A small servo motor in a robot's elbow drives a toothed belt to a pulley below it. The motor stands on a bracket with two feet, and the height of the feet sets the belt's tension. This part goes under each foot.

- Each foot is 11.5 mm wide and stands on a milled boss 32 mm long.
- Two M4 screws pass down through each foot, 14 mm apart along it and midway across its width. The boss reaches 16 mm each way from the midpoint between them.
- The nominal lift is 1 mm. Fitters adjust it in steps of 0.1 mm.
- Beyond the outer edge of the foot there is only 0.5 mm before a gasket.
- The part is clamped by the screws and must not settle, or the belt goes slack.
- Dry, closed space. 1,000 a year at the nominal height.

Because the belt's tension hangs on this height, the shim must be hard, flat and of known thickness. It is laser cut from 1 mm stainless 304 sheet, which needs no plating to add to the thickness. Other thicknesses can be cut to the same outline for the 0.1 mm steps.

The shim is as wide as the foot, 11.5 mm, so it lies under the full width and stays out of the 0.5 mm gap beside it. At 28 mm long it ends 2 mm short of the boss at each end.

Two 4.5 mm holes, 14 mm apart, take the M4 screws and leave 3.5 mm of steel on each side. The 2 mm corners leave no points to prick fingers, but the laser leaves sharp edges and can leave a burr, which would hold the foot up and later settle. So the outline and the holes are deburred on both faces before the shim is fitted.

The model, in FreeCAD:

```python
"""Bracket shim."""

import math
import FreeCAD as App
import Part
from FreeCAD import Vector

CLEAR = {3: 3.4, 4: 4.5, 5: 5.5, 6: 6.6, 8: 9, 10: 11, 12: 13.5, 16: 18}


def circle(pcd, count, start=0):
    """Points evenly spaced on a bolt circle."""
    return [polar(pcd / 2, start + k * 360 / count) for k in range(count)]


def polar(r, angle):
    return r * math.cos(math.radians(angle)), r * math.sin(math.radians(angle))


def corners(w, h, x=0, y=0):
    return [(x + i * w / 2, y + j * h / 2) for i, j in ((1, 1), (-1, 1), (-1, -1), (1, -1))]


BRACKET_LEG = 11.5
BRACKET_BOSS_X = 63
BRACKET_SCREWS = corners(14, 74.5, BRACKET_BOSS_X)
SHIM_L, SHIM_T = 28, 1  # under each foot; shims in steps of 0.1 set the tension of the belt

shim = Part.makeBox(SHIM_L, BRACKET_LEG, SHIM_T, Vector(-SHIM_L / 2, -BRACKET_LEG / 2, 0))
shim = shim.makeFillet(2, [e for e in shim.Edges if e.BoundBox.ZLength > SHIM_T / 2])
for x, y in circle(math.dist(*BRACKET_SCREWS[:2]), 2):
    shim = shim.cut(Part.makeCylinder(CLEAR[4] / 2, SHIM_T + 2, Vector(x, y, -1)))

result = shim
Part.show(result)
```
